- Braces one side of a square mast, 25 mm wide, on a flat platform. A mirrored partner braces the other side.
- Datum: x outward from the mast's side face, y rearward, z up from the platform. The mast's centreline is at y = 11.5; a board stands at y = -3.
- M6 bolts cross the mast at z = 45 and 150.
- M6 bolts go down through the platform at (21.5, 30) and (21.5, 97).
- A cable rises behind the mast, between the two braces.
- Someone shoving the figure's head brings 25 N m front to back, or 29 N m sideways, to this joint. The pair shares it.
- Open to view and wiped with disinfectant. 50 a year.

This bracket turns the mast's bending moment into pull on the platform bolts, so length and height matter more than thickness. It is one L of 3 mm S235 steel, laser cut, bent once and painted white, as bare steel would rust under the disinfectant.

The upright is 170 mm high and takes both mast bolts, 105 mm apart. Half of the 25 N m then puts about 120 N on each. It tapers from 112 mm at the foot to 27 mm at the top, just wider than the mast needs.

The foot is 36 mm wide. In a sideways shove the bolts on one side pull with about 350 N together (29 N m over 82 mm). That bends the foot, where the bend begins, to about 32 MPa on that side, and to 63 MPa on the other if its foot presses on the outer edge alone, far below the steel's 235.

A triangular window behind the mast saves 80 g and leaves a strut along the slope.

The part in OpenSCAD (millimetres):

```openscad
// Left gusset.

$fn = 96;
eps = 0.01;

BOARD = 9;
SHEET = 2;
M6_HOLE = 6.6;
SPINE = 25;
SPINE_Y = BOARD + SHEET + SPINE / 2;
SPINE_BOLT_H = [45, 150];
GUSSET_T = 3;
GUSSET_Y = 12;
GUSSET = [36, 112, 170];
GUSSET_TOP = 27;
GUSSET_HEEL = 22;
GUSSET_BOLTS = [[21.5, 30], [21.5, 97]];

wide = GUSSET.x;
long = GUSSET.y;
high = GUSSET.z;
t = GUSSET_T;

function unit(v) = v / norm(v);
function flat(c) = [c.x, c.y];

// The points of an arc that rounds a corner.
function bend(before, at, after, radius) =
    let (
        a = unit(before - at),
        b = unit(after - at),
        half = acos(a * b) / 2,
        centre = at + unit(a + b) * radius / sin(half),
        from = at + a * radius / tan(half) - centre,
        start = atan2(from.y, from.x),
        sweep = (a.y * b.x - a.x * b.y > 0 ? 1 : -1) * (180 - 2 * half),
        steps = ceil($fn * abs(sweep) / 360)
    )
    [for (i = [0 : steps])
        let (angle = start + sweep * i / steps)
        centre + radius * [cos(angle), sin(angle)]];

// A face through corners [u, v] or [u, v, radius].
module outline(corners) {
    n = len(corners);
    polygon([
        for (k = [0 : n - 1])
            let (
                c = corners[k],
                before = flat(corners[(k + n - 1) % n]),
                after = flat(corners[(k + 1) % n])
            )
            each len(c) > 2 ? bend(before, flat(c), after, c[2]) : [c]
    ]);
}

// Extrudes a profile drawn in y and z along x.
module along_x(start, end) {
    translate([start, 0, 0])
        rotate([90, 0, 90])
            linear_extrude(end - start)
                children();
}

module rod(diameter, start, end) {
    translate([0, 0, start])
        cylinder(d = diameter, h = end - start);
}

difference() {
    intersection() {
        translate([0, long, 0])
            rotate([90, 0, 0])
                linear_extrude(long)
                    outline([[0, 0, 2 * t], [wide, 0], [wide, t], [t, t, t], [t, high], [0, high]]);
        along_x(-eps, wide + eps)
            outline([[0, -t], [long, -t], [long, GUSSET_HEEL, 10], [GUSSET_TOP, high, 10], [0, high, 5]]);
        translate([0, 0, -eps])
            linear_extrude(high + 2 * eps)
                outline([[-t, 0], [wide, 0, 5], [wide, long, 5], [-t, long]]);
    }

    along_x(-eps, t + eps)
        outline([[26, 24, 6], [88, 24, 6], [26, 138, 6]]);

    for (p = GUSSET_BOLTS)
        translate(p)
            rod(M6_HOLE, -eps, t + eps);

    for (h = SPINE_BOLT_H)
        translate([0, SPINE_Y - GUSSET_Y, h])
            rotate([0, 90, 0])
                rod(M6_HOLE, -eps, t + eps);
}
```
